Three times a year, a mobile router has to be mounted in the open corner of a robot's body, level with the rim. The router weighs 0.14 kg, measures 83 × 74 mm and has M4 threads in its base, 25 mm to the left and right of its middle. From that middle, the top of the side wall runs from 56 to 64 mm to the right and has M3 threads 23.5 mm in front and 53 mm behind; the top of a cross plate, at the same height, runs from 80 to 88 mm behind and has an M3 thread 31 mm to the right. The robot shakes as it drives, and the space below must stay free for cables.

All three threads lie in one plane, so a flat sheet screwed to the corner will do, with no legs in the cable space. I laser-cut it from 1.5 mm 5052 and paint it black.

Three screws on two sides of the corner hold it. The router's weight, doubled for shaking, is 2.8 N at 60 mm from the wall. That bends the sheet to about 2.8 × 60 / (100 × 1.5² / 6) = 4.5 MPa, so no folded edge is needed.

The outline runs out to the far edges of both supports, 64 mm to the right and 88 mm behind. On the free sides it stops about 5 mm inside the router's edges. The free rear corner, which carries almost nothing, is cut off at a slant. The router is screwed on from below before the shelf goes on, so its two holes need no access from above.

CAD program (FreeCAD, mm):

```python
"""Router shelf. The router's middle is the origin."""

import FreeCAD as App
import Part
from FreeCAD import Vector

CLEAR = {3: 3.4, 4: 4.5, 5: 5.5, 6: 6.6, 8: 9.0}
SHEET_T = 1.5
BEND_R = 2
WALL_X = 265
PLATE_T = 8
EDGE_X = WALL_X + PLATE_T / 2
LID_PITCH = 76.5
MEMBER_Y = 184
MEMBER_LID_X = (-240, -160, -80, 80, 160, 240)
ROUTER_AT = (209, 100)
ROUTER_FEET = 50
SHELF_OUTLINE = [(172, 68), (WALL_X + PLATE_T, 68), (WALL_X + PLATE_T, MEMBER_Y + 4), (230, MEMBER_Y + 4), (172, 130)]
SHELF_SCREWS = [(EDGE_X, LID_PITCH), (EDGE_X, 2 * LID_PITCH), (MEMBER_LID_X[-1], MEMBER_Y)]
BOTH = (-1, 1)


def pair(span, centre=(0, 0)):
    return [(centre[0] + i * span / 2, centre[1]) for i in BOTH]


def holes(shape, points, d, depth):
    return shape.cut([Part.makeCylinder(d / 2, depth, Vector(x, y, 0)) for x, y in points])


def sheet(points, thickness, radius):
    corners = [Vector(x, y, 0) for x, y in points]
    face = Part.Face(Part.makePolygon(corners + corners[:1]))
    solid = face.extrude(Vector(0, 0, thickness))
    upright = [e for e in solid.Edges if abs(e.CenterOfMass.z - thickness / 2) < 1e-4]
    return solid.makeFillet(radius, upright)


x0, y0 = ROUTER_AT
shelf = sheet([(x - x0, y - y0) for x, y in SHELF_OUTLINE], SHEET_T, BEND_R)
shelf = holes(shelf, [(x - x0, y - y0) for x, y in SHELF_SCREWS], CLEAR[3], SHEET_T)
shelf = holes(shelf, pair(ROUTER_FEET), CLEAR[4], SHEET_T)

result = shelf
Part.show(result)
```
